Design the body-side half of a toy dog's stiff right foreleg. Origin: shoulder axis; x down the leg, y forward, z outward, mm.

- Shaft: 8 mm hexagon ending at z -7.3, with a pilot for a 2.9 screw.
- Torso: flat 26 mm pad at z -16.15.
- Outer half: meets yours on a plane from z -6.5 at x 0 to z 0 at x 84. Screw bosses end at (34, -8.5, 1) and (84.9, 12.5, -5); a 2.35 dowel hole starts at (-16.5, 5.8, -7).
- Paw roller: 14 mm tyre, 9.2 wide hub, on a 2 x 16 axle at (92.6, 3.8), centred on z 0.
- Pawl bar: 4 x 1.5, 16 wide, at (78.7, -3.2), turned 43 degrees.
- Instep cover: a dome 20 x 20 and 11 high, through the shell's skin; its base is centred at (78.4, 10.8), turned 59 degrees, and it rises up the leg and forward.
- Instep cover's tab: 5 x 1.4, 22.6 wide, at (77.8, 11.2), turned 59 degrees.

Loads: 0.4 N m at the shaft; 70 N sideways at x 98. 100,000 a year.

The shoulder carries everything, so the shell is built round its hub. A hexagonal socket takes the torque. The screw clamps a 2.4 mm floor against the shaft's end, and three ribs across the hub tie it to a 26 mm ring.

That ring runs 0.25 mm from the torso's pad and props the leg when it is pulled sideways. The 70 N then puts 70 x 111 / 13 = 600 N on the screw. Under a 7 mm head the floor shears at 600 / (π x 7 x 2.4) = 11 MPa.

The shell is ABS, injection moulded, with 1.6 mm walls. A solid ring would be about 3.5 mm thick round the hub, over twice the wall, and would sink where it faces the torso's pad. So it is cored from inside between the ribs, down to z -14.3 and 22.8 mm across there, which leaves 1.6 mm under the core and 2 mm at its side. Two wells let the leg screws in from the body side, at elbow and paw. Near the shoulder the torso would hide a screw, so a 2.2 mm dowel locates the halves there.

In the paw, bosses hold the axle and grip the pawl's bar. The roller's window widens 4 degrees toward the seam, so the mould's halves can shut on each other.

The part in build123d (millimetres):

```python
"""Right fore inner shell."""

import math
from bisect import bisect
from functools import cache
from itertools import accumulate
from typing import NamedTuple
from build123d import *

DRAFT, PIN_DRAFT = 1.5, 0.6  # skins; ribs, bosses and cores
THIN_WALL = 1.6
LIP_H = 1.0
PLAY = 0.15
FAR = 200  # beyond any piece
SCREW_D = 2.2
PILOT_D, CLEAR_D, BOSS_D, WELL_D, TUBE_D, WELL_FLOOR = 1.78, 2.4, 4.6, 4.8, 7.2, 1.6
PIN_D = 2
PIN_L = 16
LEAD_IN = 0.3
SUNK_HEAD = 3.8
SUNK_IN = 0.1
INSERT = (3, 3)
INSERT_WELL, INSERT_BOSS_D = (4.4, 3.5), 7  # for threaded inserts; this part has none
AXLE_X = 42.5


def plain(rows, above, below):
    """Rows (x, y0, y1, z0, z1) that are widest on the parting plane."""
    return tuple((*row, above, below, 0) for row in rows)


class Leg(NamedTuple):
    axle: float  # along the torso
    swing: float  # forward of plumb, as it stands
    inset: float  # the seam leans in toward the torso by so much at the axle
    form: tuple
    plates: tuple  # outlines of the raised armour
    grooves: tuple  # outlines of the sunk bands
    cap: tuple  # x, y, height of its seat, turn of its slot
    paw: tuple  # x, y, toes up
    roller: tuple  # on the paw
    pawl: float  # degrees back round the roller from its top
    dowel: tuple  # locates the shells where the torso would hide a screw


FORE = Leg(
    AXLE_X, 12, 6.5,
    (plain([(-25, -26, 23.5, -6.5, 19.5), (0, -27, 23, -7.5, 19.5), (14, -29, 15, -8.5, 18.5), (28, -29, 6, -9, 16), (44, -26, 2.5, -9.5, 13),
            (60, -19.5, 6, -10.5, 11), (75, -10, 15, -11, 10.5), (87, -3, 20, -11, 10.5)], 2.2, 2.6), 25, 8),
    (((-32, 1), (-20, 1), (-11, 3), (0, 8), (5.5, 7), (6, -7), (11, -15), (18, -19), (18, -35), (-32, -35)),
     ((-32, 6), (-20, 7), (-10, 9), (-2, 14), (6, 13), (9, 32), (-32, 32)),
     ((40.5, -5), (42, 12), (66, 22), (72, 2), (62, -12), (54, -8), (46, -6.5)),
     ((40.5, -32), (40.5, -14), (45, -12), (52, -14.5), (57, -18), (57, -32))),
    (((33, -34), (39, -34), (40.5, 12), (35.5, 12)),),
    (34, -8.5, 13.5, 65), (84, 8.5, 2), (-5, -8.4), -35, (-16.5, 5.8, -7))
PLATE_H, GROOVE_H = 0.9, 0.55
PAW_LOBES = (
    (plain([(-21, -15.5, 17.5, -16, 16), (-4, -15.5, 15, -16, 16), (14, -16, 8, -15.8, 15.8)], 2.7, 2.7), 13, 13),  # heel
    (plain([(-3.5, -14.5, 11, -15.9, 15.9), (24, -14.5, 10.5, -15.9, 15.9)], 2.8, 2.8), 13, 13),  # side toes
    (plain([(4, -13.2, 9.5, -9.5, 9.5), (27, -13.2, 9, -9.5, 9.5)], 2.2, 2.2), 10.5, 10.5))  # middle toe
SOLE, PAW_SCREW = -12, (4, -1)
INSTEP = (plain([(-10, -10, 10, 0, 11.3), (10, -10, 10, 0, 10.8)], 3.2, 3.2), 6.5, 7)
INSTEP_AT = Pos(2.5, 5.5) * Rot(0, 0, -33) * Rot(-90, 0, 0)
INSTEP_TAB = (5, 22.6, 1.4)
CAP_PEG = 2.4
CAP_PEG_Y = 5.5
CAP_BOSS_D = 19
CAP_BOSS_IN = 14.6
HUB_RING_D, HUB_FACE, HUB_AF, HUB_SEAT, HUB_BOSS_D, HUB_FLOOR = 26, -15.9, 8, -7.3, 12.5, 2.4  # the leg's socket on the shaft
HUB_CLEAR_D = 3.1
DOWEL_D, DOWEL_L, DOWEL_POST = 2.2, 4, 4.2
TYRE_D, ROLLER_D, ROLLER_W, ROLLER_HUB = 14, 10, 6, (4.2, 9.2)
SHUT_OFF = 4  # the lean where a mould's halves shut on each other, as in the roller's window in the sole
RATCHET_ROOT = 4.2
PAWL_LEAF, PAWL_BAR, PAWL_SLANT, PAWL_PRESS = (12, 1.3, 0.7), (4, 16, 1.5), 14, 0.45  # two leaves on a bar; they are drawn a little into the teeth
ROUND, TIP = 12, 0.002  # points to half a row; the share of a dome that is left off its tip
LEVEL = (0, 0, 0)  # a parting plane: its height at the origin, and its rise along x and y


def row_at(form, x):
    """The row at x, on a smooth curve through the given ones, drawn in by the domes."""
    rows, start, end = form
    k = min(max(bisect([r[0] for r in rows], x) - 1, 0), len(rows) - 2)
    before, a, b, after = (rows[min(max(k + i, 0), len(rows) - 1)] for i in (-1, 0, 1, 2))
    h, t = b[0] - a[0], (x - a[0]) / (b[0] - a[0])
    _, y0, y1, z0, z1, above, below, mid = (
        (1 + 2 * t) * (1 - t) ** 2 * p + t * t * (3 - 2 * t) * q + h * t * (1 - t) * ((1 - t) * (q - o) / (b[0] - before[0]) - t * (r - p) / (after[0] - a[0]))
        for o, p, q, r in zip(before, a, b, after))
    f = math.prod(math.sqrt(1 - (1 - gap / depth) ** 2) for gap, depth in ((x - rows[0][0], start), (rows[-1][0] - x, end)) if depth and gap < depth)
    return x, (y0 + y1) / 2, f * (y1 - y0) / 2, f * (z1 - mid), f * (mid - z0), above, below, mid


def spot(form, side, x, turn):
    """The skin's point at x, at an angle round the row. A half (side 1 or -1) leans in from the parting plane by the draft."""
    x, y, half, up, down, above, below, mid = row_at(form, x)
    c, s = math.cos(turn), math.sin(turn)
    high, n = (up, above) if s >= 0 else (down, below)
    r = (abs(c) ** n + abs(s) ** n) ** (-1 / n)
    lean = slope(DRAFT) * abs(side * high * r * s)
    first, last = form[0][0][0], form[0][-1][0]
    tips = bool(form[1]) * (last - x) - bool(form[2]) * (x - first)
    return Vector(x + lean * tips / (last - first), y + (half - lean) * r * c, mid + high * r * s)


def stations(form):
    """Places along a form at even steps over its skin."""
    rows, start, end = form
    first, last = rows[0][0] + TIP * start, rows[-1][0] - TIP * end
    along = lambda k: first + (last - first) * (1 - math.cos(math.pi * k / 80)) / 2
    guide = [(r[0], r[2], max(r[3:5])) for r in (row_at(form, along(k)) for k in range(81))]
    run = [0, *accumulate(math.dist(a, b) for a, b in zip(guide, guide[1:]))]
    count = min(max(round(run[-1] / 5), 14), 28)
    marks = [(min(bisect(run, s := run[-1] * k / count), 80), s) for k in range(count + 1)]
    return [along(i - (run[i] - s) / (run[i] - run[i - 1])) for i, s in marks]


def section(form, wall, side, past, x, way, lean=LEVEL):
    """The outline at x, a wall's thickness under the skin. way is -1 at the form's start and 1 at its end."""
    turns = [(side or 1) * min(max(k * math.pi / ROUND, 1e-6), math.pi - 1e-6) for k in range(ROUND + 1)] if side else [k * math.pi / ROUND - math.pi / 2 for k in range(2 * ROUND)]
    points, ways = [], []
    for turn in turns:
        p = spot(form, side, x, turn)
        ways.append(((spot(form, side, x, turn + 1e-7) - p) * 1e7).normalized())
        out = ways[-1].cross((spot(form, side, x + 1e-4, turn) - p) * 1e4).normalized()
        if way and form[1 + (way > 0)]:
            p = Vector(x - way * wall, p.Y, p.Z)
        elif way:
            p = Vector(x + way * past, p.Y, p.Z) - Vector(0, out.Y, out.Z) * (wall / (1 - out.X**2))
        else:
            p -= out * wall
        points.append(p - Vector(0, 0, side * past * math.cos(turn) ** 2))
    if not side:
        return Wire([Edge.make_spline(points, periodic=True, parameters=list(range(2 * ROUND + 1)))])
    for k in (0, -1):
        points[k] = Vector(points[k].X, points[k].Y, -side * past)
    ends = [Vector(ways[k].X * (not way), ways[k].Y, ways[k].Z) * (side * (points[k] - points[n]).length) for k, n in ((0, 1), (-1, -2))]
    sheared = lambda v, z: v + Vector(0, 0, z + lean[1] * v.X + lean[2] * v.Y)
    points, ends = [sheared(p, lean[0]) for p in points], [sheared(v, 0) for v in ends]
    return Wire([Edge.make_spline(points, ends, parameters=list(range(ROUND + 1)), scale=False), Edge.make_line(points[-1], points[0])])


@cache
def body(form, wall=0.0, side=0, past=0.0, lean=LEVEL):
    """The smooth solid of a form, or what lies a wall's thickness inside it; side 1 or -1 gives a half. It may run past its open face."""
    xs = stations(form)
    solid = Solid.make_loft([section(form, wall, side, past, x, (x == xs[-1]) - (x == xs[0]), lean) for x in xs])
    if not side:
        return solid
    flat = min(solid.faces(), key=lambda f: side * f.position_at(0.5, 0.5).Z if f.geom_type != GeomType.PLANE else FAR)
    faces = [f for f in solid.faces() if f != flat] + [Face(flat.outer_wire())]
    return Solid(Shell(faces))


def slope(angle):
    return math.tan(math.radians(angle))


def polar(r, angle, centre=(0, 0)):
    return centre[0] + r * math.cos(math.radians(angle)), centre[1] + r * math.sin(math.radians(angle))


def rod(d, z0, z1, at=(0, 0), draft=0.0):
    """A round post or hole along z, d across at z0; with draft it widens toward z1."""
    base, high = Plane((*at, z0), x_dir=(0.6, 0.8, 0), z_dir=(0, 0, z1 - z0)), abs(z1 - z0)
    return Solid.make_cone(d / 2, d / 2 + high * slope(draft), high, base) if draft else Solid.make_cylinder(d / 2, high, base)


def lead_in(d, z, way, at=(0, 0), size=LEAD_IN):
    """The chamfer at the mouth z of a hole that opens along way."""
    return rod(d - 0.2, z - way * (size + 0.1), z, at, 45)


def prism(points, z0, z1):
    return Solid.extrude(Face(Wire.make_polygon([(x, y, z0) for x, y in points])), (0, 0, z1 - z0))


def pad(length, width, z0, z1, at=(0, 0), draft=0.0, r=0.0):
    """A rib, block or pocket along z, length x width at z0, with corners of radius r; with draft it widens toward z1."""
    more = abs(z1 - z0) * slope(max(draft, 0))
    wide, narrow = (z1, z0) if draft > 0 else (z0, z1)
    face = Face.make_rect(length + 2 * more, width + 2 * more, Plane((*at, wide), x_dir=(1, 0, 0), z_dir=(0, 0, narrow - wide)))
    face = face.fillet_2d(r + more, face.vertices()) if r else face
    return Solid.extrude_taper(face, (0, 0, narrow - wide), abs(draft)) if draft else Solid.extrude(face, (0, 0, narrow - wide))


def beyond(z, way=1):
    """All that lies above z, or below it."""
    return pad(2 * FAR, 2 * FAR, z, z + way * FAR)


def hexagon(across, z0, z1):
    """Across its flats at z0; it narrows toward z1 by the draft."""
    face = Face(Wire.make_polygon([(*polar(across / math.sqrt(3), 60 * k), z0) for k in range(6)]))
    return Solid.extrude_taper(face, (0, 0, z1 - z0), PIN_DRAFT)


def turned(profile):
    with BuildPart() as part:
        with BuildSketch(Plane.XZ):
            Polygon(*profile, align=None)
        revolve(axis=Axis.Z)
    return part.part


def within(shapes, limit):
    """Bosses and ribs, ended inside the wall that they stand on."""
    return (Part() + shapes & limit).solids()


class Screwed(NamedTuple):
    """A tapping screw between two shells. It runs along z (way 1 or -1) down a well, and into a boss that ends at z."""
    x: float
    y: float
    z: float
    way: int
    depth: float = 7  # of the pilot hole

    def tube(self, reach=50):
        return rod(TUBE_D, self.z + self.way, self.z - self.way * reach, self[:2], PIN_DRAFT)

    def well(self, reach=60):
        floor = self.z - self.way * WELL_FLOOR
        return [rod(WELL_D, floor, floor - self.way * reach, self[:2], PIN_DRAFT), rod(CLEAR_D, floor - self.way, self.z + self.way, self[:2]),
                rod(BOSS_D + 2 * PLAY, self.z, self.z + 1.5 * self.way, self[:2], 8)]

    def boss(self, reach=40):
        return rod(BOSS_D, self.z, self.z + self.way * reach, self[:2], PIN_DRAFT)

    def pilot(self, d=PILOT_D):
        return rod(d, self.z - self.way, self.z + self.way * self.depth, self[:2], -PIN_DRAFT)

    def insert_boss(self, reach):
        return rod(INSERT_BOSS_D, self.z + self.way * reach, self.z, self[:2], PIN_DRAFT)

    def insert_seat(self):
        """The well, the hole that takes the insert, and room under the screw's tip."""
        top = self.z + self.way * INSERT_WELL[1]
        return [rod(INSERT_WELL[0], top, self.z - self.way, self[:2], PIN_DRAFT), rod(INSERT[0], top, top + self.way * INSERT[1], self[:2]),
                rod(CLEAR_D, top, self.z + self.way * self.depth, self[:2])]

    def countersink(self):
        """A countersunk hole; this part has none."""
        return self.head() * turned([(0, 1), (SUNK_HEAD / 2 + SUNK_IN, 1), (SUNK_HEAD / 2 + SUNK_IN, 0), (SCREW_D / 2, (SCREW_D - SUNK_HEAD) / 2 - SUNK_IN), (SCREW_D / 2, -2), (0, -2)])

    def head(self, grip=WELL_FLOOR):
        return Pos(self.x, self.y, self.z - self.way * grip) * Rot(90 + 90 * self.way, 0, 0)


def paw_at(leg):
    x, y, toes = leg.paw
    return Pos(x, y) * Rot(0, 0, 90 + toes)


def on_paw(leg, point):
    return tuple((paw_at(leg) * Pos(*point)).position)[:2]


def leg_screws(leg):
    """At elbow and paw, where a driver passes the torso; the outer shell then comes off and bares the hub's screw."""
    return [Screwed(*leg.cap[:2], 1, 1, 10), Screwed(*on_paw(leg, PAW_SCREW), -5, 1, 14)]


def roller_at(leg):
    """The roller's frame: the pawl meets it on +y, and it rolls clockwise."""
    return paw_at(leg) * Pos(*leg.roller) * Rot(0, 0, leg.pawl)


def pawl_at(leg):
    return roller_at(leg) * Pos(0, RATCHET_ROOT - PAWL_PRESS) * Rot(0, 0, -PAWL_SLANT) * Rot(-90, 0, 0)


def pawl_socket(leg, side):
    """A boss on the shell's wall, and the slot in it that grips one end of the pawl's bar."""
    (long, wide, thick), start = PAWL_BAR, ROLLER_HUB[1] / 2 + 0.3
    place = pawl_at(leg) * Pos(-PAWL_LEAF[0] - long / 2, 0, thick / 2) * Rot(90, 0, 0)
    return place * pad(long + 2.2, thick + 2.2, side * start, side * 20, draft=PIN_DRAFT), place * pad(long, thick - 0.06, side * (wide / 2 + 0.1), side * (start - 1), draft=0.5)


def cap_at(leg):
    x, y, z, turn = leg.cap
    return Pos(x, y, z) * Rot(0, 0, turn)


def leg_half(leg, side):
    """All that lies on one side of the leg's seam."""
    return Pos(0, 0, -leg.inset) * Rot(0, -math.degrees(math.atan2(leg.inset, leg.paw[0])), 0) * beyond(0, side)


def limb_body(leg, wall, side, past=0.0):
    return body(leg.form, wall, side, past, (-leg.inset, leg.inset / leg.paw[0], 0))


@cache
def paw_lobes(leg, wall, side, past=0.0):
    """Heel and toes, flat at the sole."""
    under = Pos(0, SOLE + wall) * Rot(90 - side * DRAFT, 0, 0) * beyond(0)
    lean = (0, *polar(leg.inset / leg.paw[0], -90 - leg.paw[2]))
    return [paw_at(leg) * (body(lobe, wall, side, past, lean) - under) for lobe in PAW_LOBES]


def cap_boss(leg, wall, side, past=0.0):
    top = leg.cap[2] if side > 0 else CAP_BOSS_IN
    return rod(CAP_BOSS_D - 2 * wall, side * (top - wall), -side * 20, leg.cap[:2], 1) & Pos(0, 0, -side * past) * leg_half(leg, side)


def leg_openings(leg, side):
    """The windows for the instep cover and the roller; the roller's widens toward the seam."""
    tabs = pad(INSTEP_TAB[0] + 2 * PLAY, INSTEP_TAB[1] + 2 * PLAY, -PLAY / 2, INSTEP_TAB[2] + PLAY / 2)
    return [*(paw_at(leg) * INSTEP_AT * shape for shape in (body(INSTEP, -PLAY, 1, PLAY), tabs)),
            *(rod(d, side * half, -side * half, on_paw(leg, leg.roller), SHUT_OFF) for d, half in ((TYRE_D + 1.4, ROLLER_W / 2 + 0.5), (ROLLER_D + 1.2, ROLLER_HUB[1] / 2 + 0.3)))]


def hub_socket():
    return [hexagon(HUB_AF + 0.1, HUB_FACE - 0.3, HUB_SEAT), rod(HUB_AF, HUB_FACE + 1, HUB_FACE - 0.1, draft=45)]


@cache
def leg_shell(leg, side):
    """The outer (side 1) or inner (side -1) shell of a right leg."""
    axle, screws, other = on_paw(leg, leg.roller), leg_screws(leg), leg_half(leg, -side)
    past, reach, (*dowel, joint) = LIP_H + 0.4, side * 30, leg.dowel
    with BuildPart() as shell:
        add(limb_body(leg, 0, side))
        for outline in leg.grooves:
            add(prism(outline, -reach, reach) - limb_body(leg, GROOVE_H, side, past), mode=Mode.SUBTRACT)
        for outline in leg.plates if side > 0 else leg.plates[2:]:
            add(limb_body(leg, -PLATE_H, side) & prism(outline, -reach, reach))
        add(cap_boss(leg, 0, side))
        if side < 0:
            add(rod(HUB_RING_D, HUB_FACE, HUB_FACE + 4.4, draft=20))
        for lobe in paw_lobes(leg, 0, side):
            add(lobe)
        for hollow in (limb_body(leg, THIN_WALL, side, past), cap_boss(leg, THIN_WALL, side, 1), *paw_lobes(leg, THIN_WALL, side, past)):
            add(hollow, mode=Mode.SUBTRACT)
        if side < 0:  # core the ring, so that its face doesn't sink
            add(rod(HUB_RING_D - 2 * THIN_WALL, HUB_FACE + THIN_WALL, HUB_SEAT, draft=20), mode=Mode.SUBTRACT)

        # bosses
        stems = [s.boss(26) if side > 0 else s.tube(22) for s in screws]
        seat = paw_at(leg) * INSTEP_AT * Pos(0, 0, INSTEP_TAB[2] / 2) * Rot(-90 * side, 0, 0) * pad(INSTEP_TAB[0] + 3, INSTEP_TAB[2] + 3, -9, -20, draft=PIN_DRAFT)
        heel, toes, _ = paw_lobes(leg, 1, side, 0.5)
        add(within([rod(DOWEL_POST, joint, side * 24, dowel, PIN_DRAFT)], limb_body(leg, 1, side, 0.5) + other))
        add(within(stems[:1], cap_boss(leg, 1, side, 10)))
        socket, slot = pawl_socket(leg, side)
        add(within([stems[1], seat, socket, rod(BOSS_D, side * (ROLLER_HUB[1] / 2 + 0.3), reach, axle, PIN_DRAFT)], heel + toes + other))
        add([rod(PIN_D + 0.05, 0, side * (PIN_L / 2 + 0.2), axle), lead_in(PIN_D + 0.05, side * (ROLLER_HUB[1] / 2 + 0.3), -side, axle), slot], mode=Mode.SUBTRACT)
        for opening in leg_openings(leg, side):
            add(opening, mode=Mode.SUBTRACT)
        if side > 0:
            add([*(s.pilot() for s in screws), rod(DOWEL_D + PLAY, joint - 1, joint + DOWEL_L + 3, dowel, -PIN_DRAFT)], mode=Mode.SUBTRACT)
            add([cap_at(leg) * rod(CAP_PEG - 0.05, -4, 1, (0, y)) for y in (-CAP_PEG_Y, CAP_PEG_Y)], mode=Mode.SUBTRACT)
        else:
            gussets = [Rot(0, 0, turn) * pad(HUB_RING_D, 1.1, HUB_SEAT, HUB_FACE + 1, draft=PIN_DRAFT) for turn in (0, 60, 120)]
            add([rod(HUB_BOSS_D, HUB_SEAT + HUB_FLOOR, HUB_FACE + 1, draft=1), *gussets, rod(DOWEL_D, joint, joint + DOWEL_L, dowel, -1.5)])
            add([*hub_socket(), rod(HUB_CLEAR_D, HUB_SEAT - 1, 0), *(cut for s in screws for cut in s.well(20))], mode=Mode.SUBTRACT)
    return shell.part


result = leg_shell(FORE, -1)
```
